This is the rear right quarter of the fence round a drone's propellers. It also carries a landing foot. Datum: the rotor axis at arm height; x right, y aft, z up; mm.

- Two propellers, 355.6 across, turn at z = ±29.5.
- The arm's end meets the guard at radius 185, at 45°, with an M3 thread at z = 0.
- The foot takes the guard's lower end at z = -81, with an M3 screw at z = -62.
- Right side, inner face x = 185: M3 thread at y = -40; 2.2 screws at y = -187.5, z = ±6.3; the next quarter begins at y = -200.2.
- Rear side, inner face y = 185: M3 thread at x = -160; a sensor begins at x = -172.
- Loads: a 100 N push without touching a blade; 150 N upward at the foot.
- Dry hangar. Needed: 40 a year.

A push at y = 185 on the rotor line is the hard case for the gap: the strip spans about 145 mm round the corner to the arm and 160 mm to the rear thread. The stress is worst with the push at x = -63, where the strip has narrowed to one band: taken as a simple beam, 100 N gives 318 MPa. 5052 sheet would yield there, so it is 7075-T6.

The gap to the blade tips is 7.2 mm. At 2.5 mm thick I estimate that 115 N closes it, still to be tested. A 2 mm strip has half the stiffness and would close near 60 N.

The corner is 90 mm high with a 51 mm window, which leaves two 19.5 mm bands level with the blades. They join into one 20 mm band along each straight. A 24 mm post links them at the arm and runs down as the foot's leg. The blank is laser-cut flat, then rolled to the single 185 mm radius and anodised. Its rear end stops 6 mm short of the sensor.

The model, in build123d:

```python
"""Rear right guard."""

import math
from build123d import *

ARM_Z = 90  # height of the model's z = 0 above the floor; LEG_Z and FOOT_SCREW_Z are heights above the floor too
MOTOR_XY = 200  # the four rotor axes stand on a square
M3_CLEAR = 3.4
GUARD_R = 185
REAR_GUARD_T = 2.5
BAND, FORK, WINDOW, POST_W = 20, 90, 51, 24
SHOULDER, NECK, WINDOW_BEND, WINDOW_TIP = 18, 48, 12, 33  # along the straights, from where the corner ends
SHOULDER_R, NECK_R, WINDOW_R = 28, 32, 16
SIDE_L = MOTOR_XY - 0.2
REAR_END_L = 166
ANCHOR_Y = 160
REAR_TIE_X = 40
LEG_Z = 9
FOOT_SCREW_Z = 28
GRIP_SCREW_Y = 12.5
GRIP_SCREW_Z = 6.3
RIGHT = (1, 0, 0)
LEFT = (-1, 0, 0)
AFT = (0, 1, 0)
FORE = (0, -1, 0)


def turned(x, y, angle):
    point = Vector(x, y).rotate(Axis.Z, angle)
    return point.X, point.Y


def facing(x, y, z, way):
    """The place of a screw, nut or post whose +z points that way."""
    return Plane((x, y, z), z_dir=way).location


def fork_sketch(length, holes=()):
    """One straight of the guard, from the corner's end: the two bands close into one."""
    with BuildSketch() as window:
        Polygon((0, -WINDOW / 2), (WINDOW_BEND, -WINDOW / 2), (WINDOW_TIP, 0), (WINDOW_BEND, WINDOW / 2), (0, WINDOW / 2), align=None)
        fillet(window.vertices().group_by(Axis.X)[1], WINDOW_R)
        fillet(window.vertices().group_by(Axis.X)[-1], 1.5)
    with BuildSketch() as fork:
        half = [(0, FORK / 2), (SHOULDER, FORK / 2), (NECK, BAND / 2), (length, BAND / 2)]
        Polygon(*[(t, -z) for t, z in half], *half[::-1], align=None)
        fillet(fork.vertices().filter_by_position(Axis.X, SHOULDER - 1, SHOULDER + 1), SHOULDER_R)
        fillet(fork.vertices().filter_by_position(Axis.X, NECK - 1, NECK + 1), NECK_R)
        add(window.sketch, mode=Mode.SUBTRACT)
        for t, z, d in holes:
            with Locations((t, z)):
                Circle(d / 2, mode=Mode.SUBTRACT)
    return fork.sketch


SIDE_HOLES = ((MOTOR_XY - ANCHOR_Y, 0, M3_CLEAR), (MOTOR_XY - GRIP_SCREW_Y, GRIP_SCREW_Z, 2.5), (MOTOR_XY - GRIP_SCREW_Y, -GRIP_SCREW_Z, 2.5))
POST_HOLES = (0, FOOT_SCREW_Z - ARM_Z)
POST_ANGLE = math.degrees(POST_W / GUARD_R)
REAR_GUARD = dict(radius=GUARD_R, thickness=REAR_GUARD_T, end=REAR_END_L, leg=LEG_Z, tie=REAR_TIE_X)


def quarter(radius, thickness, end, leg, tie, mirrored=False):
    """A quarter of the guard about the rotor's axis: side straight, windowed corner with post and leg, end straight."""
    side_plane = Plane((radius, 0, 0), x_dir=FORE, z_dir=LEFT)
    end_plane = Plane((0, radius, 0), x_dir=LEFT, z_dir=AFT)
    with BuildPart() as guard:
        with BuildSketch(Plane.XZ):
            with Locations(*[(radius + thickness / 2, side * (FORK + WINDOW) / 4) for side in (1, -1)]):
                Rectangle(thickness, (FORK - WINDOW) / 2)
        revolve(axis=Axis.Z, revolution_arc=90)
        with BuildSketch(Plane.XZ.rotated((0, 0, 45 - POST_ANGLE / 2))):
            for low, high in ((-WINDOW / 2, WINDOW / 2), (leg - ARM_Z, -FORK / 2)):
                with Locations((radius, low)):
                    Rectangle(thickness, high - low, align=Align.MIN)
        revolve(axis=Axis.Z, revolution_arc=POST_ANGLE)
        with BuildSketch(side_plane):
            add(fork_sketch(SIDE_L, SIDE_HOLES if tie else ()))
        extrude(amount=thickness, dir=RIGHT)
        with BuildSketch(end_plane):
            add(fork_sketch(end, [(MOTOR_XY - tie, 0, M3_CLEAR)] if tie else ()))
        extrude(amount=thickness, dir=AFT)
        if tie:
            with Locations(*[facing(*turned(radius, 0, 45), z, (1, 1, 0)) for z in POST_HOLES]):
                Cylinder(M3_CLEAR / 2, 4 * thickness, mode=Mode.SUBTRACT)
        if mirrored:
            mirror(about=Plane.YZ, mode=Mode.REPLACE)
    return guard.part


result = quarter(**REAR_GUARD)
```
